Grease must stay on the gears of a hip drive and off the motor that surrounds them. Design the piece that holds it there. It is to turn with the gear carrier, at up to 67 rpm.

Depths from the drum's outer face, radii from the axis:
- Carrier plate: steel, radius 18.5, rear face at depth 20, 1.5 thick, with a 16 mm bore. Fix it to this.
- Planet wheels sweep to radius 25.6, between depths 15.2 and 18.4.
- Windings end at 14.5, out to radius 29.3.
- The motor's rotor turns 16 times as fast. Its inside floor is at 21.7, and its wall slopes from radius 27.5 there to 30.2 at depth 17. Its boss, up to 12.7 mm across, comes through the middle.

Nothing may rub, even with bearing play. There is no load but the grease. 10,000 a year, never serviced.

A thin dish behind the planets catches what they throw out. Nylon stands grease and warmth, and PA6 moulds well at these walls, with the tool parted at the rim.

The floor is 0.8 mm thick and ends at depth 20.8, 0.9 clear of the rotor. With the same gap to the windings, the rim would stop at 15.4. That is 0.2 short of the wheels' front edge at 15.2, and grease thrown from there would miss the cup and could reach the motor. So the rim comes forward to 15.0: it covers the wheels with 0.2 to spare, and is still 0.5 clear of the windings. The side wall is 1 mm, from radius 26.3 to 27.3, which leaves over 0.5 mm round the wheels. A square outer corner would come nearer the rotor's sloping wall than 0.9, so it is rounded to 2.2.

The flat floor is bonded on the carrier plate. A spigot of 15.9 mm, 1 high, enters the plate's bore and centres the cup while the glue sets. The middle hole is 14.3 mm, at least 0.8 clear of the boss.

CAD program (CadQuery, mm):

```python
"""Grease cup. Bonded flat on the carrier plate, and centred in its bore: it turns with the carrier, 0.9 clear of the rotor and 0.5 of the windings, and keeps the grease on the gears."""

import cadquery as cq

CARRIER_END = -18.5
PLATE_T = 1.5
PLATE_HOLE = 16
CUP_R, CUP_SEAT, CUP_RIM, CUP_HOLE, CUP_WALL, CUP_SPIGOT = 27.3, CARRIER_END - PLATE_T, -15, 14.3, 0.8, 1  # the rim reaches 0.2 past the planet wheels

floor, inner, spigot, tip = CUP_SEAT - CUP_WALL, CUP_R - 1, PLATE_HOLE / 2 - 0.05, CUP_SEAT + CUP_SPIGOT

outline = (
    cq.Sketch()
    .polygon([
        (CUP_HOLE / 2, floor),
        (CUP_R - 0.1, floor),
        (CUP_R, CUP_RIM),
        (inner, CUP_RIM),
        (inner - 0.1, CUP_SEAT),
        (spigot, CUP_SEAT),
        (spigot, tip - 0.3),
        (spigot - 0.3, tip),
        (CUP_HOLE / 2, tip),
        (CUP_HOLE / 2, floor),
    ])
    .vertices(cq.selectors.NearestToPointSelector((CUP_R - 0.1, floor, 0)))
    .fillet(2.2)
    .reset()
    .vertices(cq.selectors.NearestToPointSelector((inner - 0.1, CUP_SEAT, 0)))
    .fillet(1.3)
    .reset()
)

result = cq.Workplane("XZ").placeSketch(outline).revolve(360, (0, 0, 0), (0, 1, 0))
```
